- Turned by a small handwheel, this piece shifts a label head sideways by 20 mm each way.
- Datum: the rear face of the head's front cheek; distances run rearward.
- Front bush: 12 mm bore, in the cheek, its flange ending at 3 mm. In front of the cheek's front face (−10 mm) come a 24 mm deep counter and a handwheel with a 30 mm hub, both of 12 mm bore, the hub from −36 to −66 mm. The wheel's set screw is 8 mm from the hub's rear end.
- Rear bush: 16 mm bore, its flange facing forward at 149 mm. A 16 mm collar runs against it.
- Fixed nut: M16 × 2, from 381 to 411 mm at mid travel.
- Stop collars, 16 mm bore and 12 mm long, at 265 and 431 mm.
- Torque: up to 2 N·m by hand. The setting must not creep.
- Dry hall; 60 a year.

The bores of the neighbours divide this spindle into two sizes. In front it is 11.97 mm in diameter for 69 mm, for the bush, counter and handwheel. Behind that it is 16 mm, for the collars and the M16 thread. The step between them sits 0.1 mm behind the front bush's flange and stops the spindle from moving forward, so only one collar is needed to hold it the other way.

It is turned from 303 stainless steel, 517 mm long, with tailstock support because it is slender. Stainless needs no coating, which would spoil the running fits. The M16 × 2 thread has a lead angle of 2.5°, so it holds its setting.

A 10 mm long flat, 5 mm from the axis, is milled under the handwheel's set screw. The screw then drives on a face, and its burr cannot jam the hub. The rear end steps down to 12 mm for its last 6 mm.

The part in OpenSCAD (millimetres):

```openscad
// Cross spindle. Its z runs rearward; the datum, the rear face of the front cheek, lies at z = NOSE_Y = -72.

$fn = 96;

PLAY = 0.1;
JOURNAL = 11.97;
FLAT_X = 5;  // flats under set screws: from the axis, on a 12 mm shaft
FLAT_L = 10;  // least length
WHEEL_HUB = 30;
WHEEL_SCREW = 8;
TUBE = 80;
FRONT = 220;
MID = FRONT + TUBE / 2;
NUT_FLANGE = 4;
FLANGE = 3;
COLLAR = 12;
SLIDE_YS = [MID - 35, MID + 75];
CROSS_TRAVEL = 20;
NOSE_Y = -72;
CROSS_END = -138;

// A round piece from its corners, as diameter and z.
module turned(profile) {
    rotate_extrude()
        polygon([for (p = profile) [p[0] / 2, p[1]]]);
}

function flat_at(z) = [z - FLAT_L / 2, z + FLAT_L / 2];

// Flats on the +x side of a shaft, each from one z to another.
module mill_flats(d, spans) {
    difference() {
        children();
        for (span = spans)
            translate([FLAT_X, -d / 2, span[0]])
                cube([d, d, span[1] - span[0]]);
    }
}

// An M16 spindle between two journals; lead is the chamfer at the first shoulder.
module spindle(low, start, end, high, flats, lead = 0.3) {
    mill_flats(12, flats)
        turned([
            [0, low], [11, low], [JOURNAL, low + 0.5], [JOURNAL, start],
            [16 - 2 * lead, start], [16, start + lead],
            [16, end - 1.5], [13, end], [JOURNAL, end],
            [JOURNAL, high - 0.5], [11, high], [0, high]
        ]);
}

CROSS_STOPS = [SLIDE_YS[0] - CROSS_TRAVEL - COLLAR, SLIDE_YS[1] + NUT_FLANGE + CROSS_TRAVEL];
CROSS_FLATS = [flat_at(CROSS_END + WHEEL_HUB - WHEEL_SCREW)];

spindle(
    low = CROSS_END,
    start = NOSE_Y + FLANGE + PLAY,
    end = CROSS_STOPS[1] + COLLAR + 2,
    high = CROSS_STOPS[1] + COLLAR + 8,
    flats = CROSS_FLATS
);
```
